- Carries the rear castor of a floor-cleaning robot. It also hooks the robot's tail under the axle of its transport trolley.
- Datum: the castor's swivel axis, and the underside of the 4 mm steel chassis plate.
- Castor: its plate lies 56 mm below the datum plate, with four M6 screws, 50 mm apart lengthwise and 60 mm across. Load up to 300 N.
- Trolley axle: a 20 mm round bar across the robot, 38 mm behind the swivel axis, its underside 50 mm below the plate. It slides in from behind. When the robot is tipped, the tail pushes up against it with 670 N.
- A steel rim hangs down 50 mm from the plate, 18 to 21 mm behind the swivel axis.
- Wet, with detergent.
- 200 a year.

Castor and axle want the same level: the castor's face lies 56 mm down and the axle's underside 50 mm down. One 6 mm plate fills that step and serves both. But it fills it wholly: at its full 6 mm, the tongue's top touches the axle's underside, with no gap to slide in by, and coating and tolerances make it jam. So 2 mm are milled off the tongue's top before folding, from 30 mm behind the swivel axis to the tip. The 4 mm left there see 670 x 8 / 192 = 28 MPa, which S235 bears easily.

I cut it from S235 by laser and fold it into a channel, 112 mm wide outside, whose sides are welded to the chassis plate. The sides stop ahead of the rim, and only the flat floor runs on beneath it as a tongue. The castor's M6 threads are tapped straight into the 6 mm, so there are no nuts to reach.

The tongue is 76 mm wide and tapers to 44 mm with round corners, so that no sharp corner sticks out behind the robot. With 670 N at 32 mm from the channel it sees 21,400 / 456 = 47 MPa. The piece is tumbled, since hands meet the tongue's edges, and is coated after welding.

The model, in FreeCAD:

```python
"""Castor bracket, drawn in the robot's frame: x to the rear, y to the right, z up from the floor.
The chassis plate's underside is z = 165; the castor's swivel axis stands at x = 334, y = 0."""

import FreeCAD as App
import Part
from FreeCAD import Vector

BASE_Z = 165
RIM_LOW = 115
TONGUE_T, TONGUE_END = 6, 395
AXLE_WAY, AXLE_GAP = 364, 2                 # from here to its tip, the tongue's top is milled off by so much, to let the trolley's axle in
CASTOR = (334, 0)
CASTOR_HOLES = (50, 60)
SIDES = (1, -1)                             # right, left


def block(x, y, z, r):
    """A block from x[0] to x[1], -y to y and z[0] to z[1], with its two lower edges along x rounded."""
    box = Part.makeBox(x[1] - x[0], 2 * y, z[1] - z[0], Vector(x[0], -y, z[0]))
    edges = [e for e in box.Edges
             if abs(e.CenterOfMass.z - z[0]) < 0.01 and abs(abs(e.CenterOfMass.y) - y) < 0.01]
    return box.makeFillet(r, edges)


CASTOR_SCREWS = [(CASTOR[0] + a * CASTOR_HOLES[0] / 2, b * CASTOR_HOLES[1] / 2) for a in SIDES for b in SIDES]

t, y, low = TONGUE_T, 53, RIM_LOW - TONGUE_T

# The folded sheet, with the inside radius 8
outside = block((278, 340), y + t / 2, (low, BASE_Z), 8 + t)
inside = block((277, 341), y - t / 2, (RIM_LOW, BASE_Z + 1), 8)
part = outside.cut(inside)

# The tongue
points = [(340, -38), (360, -38), (TONGUE_END, -22), (TONGUE_END, 22), (360, 38), (340, 38)]
outline = Part.makePolygon([Vector(px, py, low) for px, py in points + points[:1]])
tongue = Part.Face(outline).extrude(Vector(0, 0, t))
corners = [e for e in tongue.Edges
           if abs(e.CenterOfMass.x - TONGUE_END) < 0.01 and abs(e.CenterOfMass.z - (low + t / 2)) < 0.01]
tongue = tongue.makeFillet(10, corners)
part = part.fuse(tongue).removeSplitter()

# The castor's screw holes and the way for the axle
holes = [Part.makeCylinder(6 / 2, t + 2, Vector(px, py, low - 1)) for px, py in CASTOR_SCREWS]
axle_way = Part.makeBox(TONGUE_END - AXLE_WAY + 1, 80, AXLE_GAP + 1, Vector(AXLE_WAY, -40, RIM_LOW - AXLE_GAP))
part = part.cut(holes + [axle_way])

result = part.removeSplitter()
Part.show(result)
```
